A PCIe card needs its full-height end bracket, which fixes the card to the chassis and grounds it. Measure x from under the flange, y from the component-side edge, z inward from the outer face, in mm.

- Chassis, to PCIe CEM: face 120.02 x 18.42, sheet 0.86. Flange 11.43 outward, y 2.54 to 21.59, with a 4.42 screw slot at z -5.08, open at y 21.59, and a notch 3.81 deep at y 10.92 to 13.97. Tip 10.2 wide from x 112.75, bent 5 degrees outward.
- Board: its back lies at y 17.15, its end at z 4.25. Two M2.5 x 4 screws come through its 1.57 thickness at x 55.56 and 95.76, z 7.25.
- Nothing may stand more than 2.67 behind the board there.
- The chassis holds both ends; the card and drive weigh under 2 N.
- Indoor air: no rust, and a conducting surface.
- 10,000 a year.

The chassis settles the face, flange and tip; what is left to design is the grip on the board. Mild steel, nickel plated, conducts and resists rust. At 10,000 a year a progressive die pays, and it can make the whole part from one sheet.

A lip folded along the solder-side edge, 2.2 high, raises the face's second moment from 0.98 to about 2.4 mm⁴. Its inner side lies at y 17.56, so the two 6 mm lugs on it are joggled by 0.41 to meet the board at 17.15.

Bare sheet would give the M2.5 screws only 1.9 turns. Collars formed 0.7 high give 3.5 turns and end 1.56 behind the board, inside the limit. Slots 1.2 wide relieve the lip's ends. A 3.5 hole near the tip guides the strip and hangs the part for plating.

Its weak spot is the long free end, which yields at about 5 N until the chassis holds it.

The part in CadQuery (millimetres):

```python
"""Bracket."""

from math import radians, tan
import cadquery as cq

CARD_H = 65.8
KEY_Y = 54.8
SCREW_X = (16.5, 56.7)
SCREW_Y = 3
SHEET, TIP_X, BRACKET_W = 0.86, 120.02, 18.42
FACE_TO_KEY, FLANGE_TO_EDGE, TAB_FACE = 59.05, 104.86, 17.15
FLANGE_L, FLANGE_Y, FLANGE_R = 11.43, (2.54, 21.59), 1.5
CLAMP_W, CLAMP_Z = 4.42, 5.08  # slot for the chassis screw
NOTCH_Y, NOTCH_DEPTH = (10.92, 13.97), 3.81
TONGUE_X, TONGUE_INSET, TIP_L, TIP_ANGLE, TIP_R = 112.75, 4.11, 5.07, 5, 1.91
SHOULDER_X, HEEL_X = 6.8, 2.92  # where the two edges leave the flange's width, at 45 degrees
BEND_R, CORNER_R = 0.45, 0.5
BRACKET_X = CARD_H - FLANGE_TO_EDGE  # the flange's underside, on the board's x
BOARD_Z = FACE_TO_KEY - KEY_Y  # the board's end, on the bracket's z
LUG_X, LUG_Z, LUG_W = [x - BRACKET_X for x in SCREW_X], BOARD_Z + SCREW_Y, 6
LIP_X, LIP_R, LIP_END_R = (8.4, LUG_X[1] + LUG_W / 2), 1.5, 0.8
LIP_H = 2.2  # the lowest lip that the die folds
JOGGLE_Z, JOGGLE_ANGLE, JOGGLE = 2.4, 16, BRACKET_W - SHEET - TAB_FACE  # depth
RELIEF_W, RELIEF_Y = 1.2, 16.2
PILOT_AT, PILOT_D = (106, BRACKET_W / 2), 3.5  # guides the strip in the die and hangs the piece in the bath
COLLAR_H = 0.7  # what the hole's metal gives with a forming tap; three and a half turns of thread
SCREW_D = 2.5


def bent_strip(points, radius, thickness):
    """Section of a strip: its middle line runs through the points, with this radius inside the bends."""
    middle = cq.Wire.makePolygon([cq.Vector(*p) for p in points]).fillet(radius + thickness / 2)
    return middle.offset2D(thickness / 2, "intersection")[0]


mid, y0, y1 = SHEET / 2, *FLANGE_Y
lip_y, lug_y, lug_end = BRACKET_W - mid, TAB_FACE + mid, LUG_Z + LUG_W / 2

# folded along the solder-side edge, with two joggled lugs
lip_section = bent_strip(
    [
        (0, RELIEF_Y, mid),
        (0, lip_y, mid),
        (0, lip_y, JOGGLE_Z),
        (0, lug_y, JOGGLE_Z + JOGGLE / tan(radians(JOGGLE_ANGLE))),
        (0, lug_y, lug_end),
    ],
    BEND_R,
    SHEET,
)
side = (
    cq.Workplane("XZ")
    .moveTo(LIP_X[0], 0)
    .rect(LIP_X[1] - LIP_X[0], LIP_H, centered=False)
    .extrude(-BRACKET_W)
    .union(
        cq.Workplane("XZ")
        .pushPoints([(x, lug_end / 2) for x in LUG_X])
        .rect(LUG_W, lug_end)
        .extrude(-BRACKET_W)
    )
    .edges("|Y and (not <Z) and (not <X)")
    .fillet(LIP_R)
    .edges("|Y and <X and (not <Z)")
    .fillet(LIP_END_R)
)
lug_points = [(x, LUG_Z) for x in LUG_X]
collars = (  # extruded and tapped collars
    cq.Workplane("XZ", origin=(0, TAB_FACE, 0))
    .pushPoints(lug_points)
    .circle((SCREW_D + SHEET) / 2)
    .extrude(-SHEET - COLLAR_H)
)
screw_holes = cq.Workplane("XZ").pushPoints(lug_points).circle(SCREW_D / 2).extrude(-2 * BRACKET_W)
lip = (
    cq.Workplane("YZ")
    .add(lip_section)
    .toPending()
    .extrude(TIP_X)
    .intersect(side)
    .union(collars)
    .cut(screw_holes)
)

# flange, face and tip
bracket_section = bent_strip(
    [
        (-mid, 0, -FLANGE_L),
        (-mid, 0, mid),
        (TIP_X - TIP_L, 0, mid),
        (TIP_X, 0, mid - TIP_L * tan(radians(TIP_ANGLE))),
    ],
    FLANGE_R,
    SHEET,
)
plan = (
    cq.Workplane("XY")
    .polyline(
        [
            (-SHEET, y0),
            (SHOULDER_X, y0),
            (SHOULDER_X + y0, 0),
            (TONGUE_X - TONGUE_INSET, 0),
            (TONGUE_X, TONGUE_INSET),
            (TIP_X, TONGUE_INSET),
            (TIP_X, BRACKET_W - TONGUE_INSET),
            (TONGUE_X, BRACKET_W - TONGUE_INSET),
            (TONGUE_X - TONGUE_INSET, BRACKET_W),
            (HEEL_X + y1 - BRACKET_W, BRACKET_W),
            (HEEL_X, y1),
            (-SHEET, y1),
        ]
    )
    .close()
    .extrude(FLANGE_L, both=True)
    .edges("|Z and >X")
    .fillet(TIP_R)
)
relief = (
    cq.Workplane("XY")
    .moveTo(LIP_X[0], RELIEF_Y)
    .rect(LIP_X[1] - LIP_X[0], BRACKET_W, centered=False)
    .extrude(FLANGE_L, both=True)
)
relief_slots = (
    cq.Workplane("XY")
    .pushPoints([(LIP_X[0] - RELIEF_W / 2, BRACKET_W), (LIP_X[1] + RELIEF_W / 2, BRACKET_W)])
    .slot2D(2 * (BRACKET_W - RELIEF_Y), RELIEF_W, 90)
    .extrude(FLANGE_L, both=True)
)
pilot = cq.Workplane("XY").center(*PILOT_AT).circle(PILOT_D / 2).extrude(FLANGE_L, both=True)
plan = plan.cut(relief).cut(relief_slots).cut(pilot)

# the flange's slot and notch
clamp_slot = (
    cq.Workplane("YZ")
    .center(y1, -CLAMP_Z)
    .slot2D(2 * (y1 - BRACKET_W) + CLAMP_W, CLAMP_W)
    .extrude(-SHEET)
)
notch = (
    cq.Workplane("YZ")
    .center(sum(NOTCH_Y) / 2, -FLANGE_L)
    .rect(NOTCH_Y[1] - NOTCH_Y[0], 2 * NOTCH_DEPTH)
    .extrude(-SHEET)
    .edges("|X")
    .fillet(CORNER_R)
)
bracket = (
    cq.Workplane("XZ")
    .add(bracket_section)
    .toPending()
    .extrude(-y1)
    .intersect(plan)
    .edges("|X and <Z")
    .fillet(TIP_R)
    .cut(clamp_slot)
    .cut(notch)
    .union(lip)
)

result = bracket
```
